In a robot's wrist, a 9 mm wide HTD belt of 5 mm pitch comes from a 16-tooth motor pulley and must turn an 8 mm shaft at two thirds of the motor's speed, with up to 0.9 N·m. Measured outward from the bearing carrier through which the shaft emerges, the belt's middle runs at 8.5 mm, the shaft ends at 20.5 mm and a cover lies at 22.3 mm; the shaft has a 3 x 3 key, 14 mm long, which stands out by 1.2 mm and ends 1.5 mm short of its tip. One belt guide is supplied as a steel ring, 1 mm thick with a bore of 28.1 mm, to be fixed on after the teeth are cut, and fitters must be able to pull the wheel off by hand; 500 are needed a year.

Two thirds of the motor's speed from 16 teeth means 24, which makes the wheel 37.1 mm across. I turn it from 6061 bar, mill the grooves and anodise it.

The track is 10 mm wide for the 9 mm belt. Its inner flange, 43 mm across, is turned on and clears the carrier by 0.5 mm. A second solid flange would block the groove cutter, so the outer end has a 28 mm step instead. It lies inside the groove bottoms at 32.7 mm, takes the steel ring, and is staked over it.

An 18 mm hub continues to the shaft's end and leaves 1.8 mm to the cover. There an M3 set screw presses on the key, so the wheel slides off once it is loosened. The key carries 0.9 / 0.004 = 225 N, or 17 MPa on the keyway's flank, which aluminium bears easily.

CAD program (build123d, mm):

```python
"""A6 pulley. The face of the bearing carrier lies at z = 90, and z points outward; the step is drawn as staked over its ring."""

from math import acos, atan2, cos, degrees, hypot, pi, radians, sin, sqrt, tan
from typing import NamedTuple
from build123d import *

def polar(r, angle):
    return r * cos(radians(angle)), r * sin(radians(angle))


def beside(r, angle, by):
    """The point that lies so far anticlockwise of a ray."""
    return polar(hypot(r, by), angle + degrees(atan2(by, r)))


def circle(d, count, first=0.0):
    """Points evenly spaced on a bolt circle."""
    return [polar(d / 2, first + 360 * k / count) for k in range(count)]


def at(origin, normal, across=None):
    """A place whose z is the normal of a face."""
    return Plane(origin, across or (Y if abs(normal[0]) > 0.999 else X), normal).location


X = (1, 0, 0)
Y = (0, 1, 0)
DOWN = (0, 0, -1)
CUT = Mode.SUBTRACT
PITCH = {3: 0.5, 4: 0.7, 5: 0.8, 6: 1, 8: 1.25, 10: 1.5, 12: 1.75, 16: 2, 24: 1.5, 36: 2}
LEAD = 0.5  # lead-in chamfer


class Holes(NamedTuple):
    """Like holes in one face.
    kind: clear (through), blind, tap (blind), tap through, ream (through), dowel (reamed, blind), sink (flat floor),
    bored (flat floor, sized) or fit (bored, with a lead-in)."""
    face: Location
    d: float
    depth: float
    kind: str = "clear"
    points: tuple = ((0, 0),)

    def places(self, lift=0.0):
        return [self.face * Pos(x, y, lift) for x, y in self.points]

    def floors(self):
        return self.places(-self.depth)

    def under(self, d, depth, kind="clear"):
        """Smaller holes that go on from the floors of these."""
        return Holes(self.face * Pos(0, 0, -self.depth), d, depth, kind, self.points)

    def threads(self):
        return [{"male": False, "d": self.d, "pitch": PITCH[self.d], "from": a.position, "to": b.position}
                for a, b in zip(self.places(), self.floors())]


class Servo(NamedTuple):
    frame: float
    lengths: tuple  # stator, brake, resolver
    flange: float
    pilot: float
    bolt_circle: float
    screw: int
    shaft: float
    shaft_length: float
    key: float
    centre: int = 0  # the thread in the shaft's end

    def bolts(self):
        return circle(self.bolt_circle, 4, 45)

    def centre_hole(self):
        return Holes(Pos(0, 0, self.shaft_length), self.centre, 14, "tap")

    def keyway(self):
        """From the axis to the floor of the keyway in a hub."""
        return self.shaft / 2 + KEY_RISE * self.key + 0.2

    def sockets(self):
        """The mouths of the power and the resolver socket."""
        if self.frame > 60:
            return [at((0, self.frame / 2 + SOCKET_HEIGHT, -z), Y)
                    for z in (self.lengths[0] + self.lengths[1] / 2, sum(self.lengths) - self.lengths[2] / 2)]
        return [at((x, self.frame / 2 + 4.5, -self.lengths[0]), DOWN) for x in (-9.5, 6)]


SOCKET_HEIGHT = 18
KEY_RISE = 0.4  # of its width, a key stands out of its shaft (DIN 6885)
WRIST_MOTOR = Servo(40, (62, 26, 20), 5, 30, 46, 4, 8, 25, 3)
BELT_PITCH = 5
BELT_LINE = 0.57
GROOVE_DEPTH, GROOVE_R, GROOVE_FLARE, GROOVE_TIP_R, PULLEY_WIDTH, PULLEY_RIM = 2.2, 1.6, 8, 0.5, 10, 2


def pulley_r(teeth):
    return teeth * BELT_PITCH / pi / 2 - BELT_LINE


LARGE_PULLEY = 24
BELT_Y = 98.5
BELT_FLANGE = 1
LARGE_STEP_R = 14
STEP_HEIGHT = 2
BEAD = 0.6
TRUNNION_END = 90
SHAFT_D = 8


def outline(corners):
    """A polygon; a third number rounds that corner."""
    bends = []
    for before, (x, y, *radius), after in zip([corners[-1], *corners], corners, [*corners[1:], corners[0]]):
        corner = Vector(x, y)
        if radius:
            back, on = ((Vector(c[:2]) - corner).normalized() for c in (before, after))
            r, half = radius[0], acos(back.dot(on)) / 2
            bends.append([corner + back * (r / tan(half)), corner + (back + on).normalized() * (r / sin(half) - r),
                          corner + on * (r / tan(half))])
        else:
            bends.append([corner])
    with BuildSketch() as sketch:
        with BuildLine():
            for bend, following in zip(bends, [*bends[1:], bends[0]]):
                if len(bend) > 1:
                    ThreePointArc(*bend)
                Line(bend[-1], following[0])
        make_face()
    return sketch.sketch


def turn(profile, place=Location(), mode=Mode.ADD):
    """Revolves a profile (r, z) about the z axis of a place."""
    revolve(place * (Plane.XZ * outline(profile)), Axis(place.position, place.z_axis.direction), mode=mode)


def tube(bore, d, z0, z1):
    return [(bore / 2, z0), (d / 2, z0), (d / 2, z1), (bore / 2, z1)]


def drill(*rows):
    """Cuts rows of holes; a blind thread has its tap drill three pitches deeper."""
    for row in rows:
        r, z = row.d / 2, -row.depth
        profile = [(0, 0), (r + LEAD, 0), (r, -LEAD)] if row.kind == "fit" else [(0, 0), (r, 0)]
        if row.kind == "tap":
            core, floor = r - PITCH[row.d] / 2, z - 3 * PITCH[row.d]
            profile += [(r, z), (core, z), (core, floor), (0, floor - core * tan(radians(31)))]
        elif row.kind == "dowel":
            profile += [(r, z), (r - 0.1, z), (r - 0.1, z - 0.6), (0, z - 0.6 - (r - 0.1) * tan(radians(20)))]
        else:
            profile += [(r, z), (0, z - r * tan(radians(31)) * (row.kind == "blind"))]
        with BuildPart() as tool:
            turn(profile)
        add([place * tool.part for place in row.places()], mode=CUT)


def groove_arcs(teeth):
    """The centres of the root and of one rounded tip of the HTD groove that lies on +x, and the normal of the flank between them."""
    root, flank, normal = Vector(pulley_r(teeth) - GROOVE_DEPTH + GROOVE_R, 0), *(Vector(polar(1, GROOVE_FLARE + a)) for a in (0, 90))
    start = root + normal * (GROOVE_R + GROOVE_TIP_R)
    along = sqrt((pulley_r(teeth) - GROOVE_TIP_R) ** 2 - start.dot(normal) ** 2) - start.dot(flank)
    return root, start + flank * along, normal


def belt_grooves(teeth):
    (root, tip, normal), r = groove_arcs(teeth), pulley_r(teeth)
    flank = [root + normal * GROOVE_R, tip - normal * GROOVE_TIP_R, tip + (tip.normalized() - normal).normalized() * GROOVE_TIP_R,
             tip.normalized() * r]
    with BuildSketch() as sketch:
        Circle(r + 1)
        with BuildLine():
            for k in range(teeth):
                down, up, following = ([beside(p.X, 360 * n / teeth, s * p.Y) for p in flank] for n, s in ((k, -1), (k, 1), (k + 1, -1)))
                ThreePointArc(*down[:0:-1])
                Line(down[1], down[0])
                ThreePointArc(down[0], polar(r - GROOVE_DEPTH, 360 * k / teeth), up[0])
                Line(up[0], up[1])
                ThreePointArc(*up[1:])
                ThreePointArc(up[3], polar(r, 360 * (k + 0.5) / teeth), following[3])
        make_face(mode=CUT)
    return sketch.sketch


def pulley(profile, teeth, z, *holes, motor=None):
    """The belt's track begins at z; the keyway is that of the motor's shaft."""
    with BuildPart() as wheel:
        turn(profile)
        turn(tube(2 * pulley_r(teeth) - 1, 2 * pulley_r(teeth) + 1, z, z + PULLEY_WIDTH))
        extrude(Plane.XY.offset(z) * belt_grooves(teeth), PULLEY_WIDTH, mode=CUT)
        if motor:
            with Locations((0, 0, z)):
                Box(motor.keyway(), motor.key, 2 * motor.shaft_length, align=(Align.MIN, Align.CENTER, Align.CENTER), mode=CUT)
        drill(*holes)
    return wheel.part


def set_screw_hole(d, r, z):
    """A thread from radius r into the bore, on the +x side."""
    return Holes(at((r, 0, z), X), d, r - 3, "tap through")


BELT_IN, BELT_OUT = BELT_Y - PULLEY_WIDTH / 2, BELT_Y + PULLEY_WIDTH / 2
LARGE_R = pulley_r(LARGE_PULLEY)
BORE_R = SHAFT_D / 2
PULLEY_HUB_R, MOTOR_PULLEY_END, PULLEY_END = 9, BELT_OUT + 6, BELT_OUT + 7
LARGE_RIM = [(LARGE_R + 3, BELT_IN - PULLEY_RIM), (LARGE_R + 3, BELT_IN), (LARGE_R, BELT_IN), (LARGE_R, BELT_OUT)]
PULLEY_SCREW, A6_PULLEY_SCREW = (set_screw_hole(3, PULLEY_HUB_R, end - 2.8) for end in (MOTOR_PULLEY_END, PULLEY_END))


def flange_step(r, z, way, staked):
    """From the track's edge outward; staking drives the step's corner down into a bead over the ring."""
    ring, bead, top = (z + way * height for height in (BELT_FLANGE, (BELT_FLANGE + STEP_HEIGHT) / 2, STEP_HEIGHT))
    neck = sqrt(2 * r ** 2 - (r + BEAD) ** 2)
    return [(r, z), (r, ring), (r + BEAD, ring), (r + BEAD, bead), (neck, bead), (neck, top)] if staked else [(r, z), (r, top)]


def a6_pulley_profile(staked=False):
    back = TRUNNION_END + 0.5
    return [(BORE_R + LEAD, back), (LARGE_R + 3, back), *LARGE_RIM[1:], *flange_step(LARGE_STEP_R, BELT_OUT, 1, staked),
            (PULLEY_HUB_R, BELT_OUT + STEP_HEIGHT), (PULLEY_HUB_R, PULLEY_END), (BORE_R, PULLEY_END), (BORE_R, back + LEAD)]


staked = True

result = pulley(a6_pulley_profile(staked), LARGE_PULLEY, BELT_IN, A6_PULLEY_SCREW, motor=WRIST_MOTOR)
```
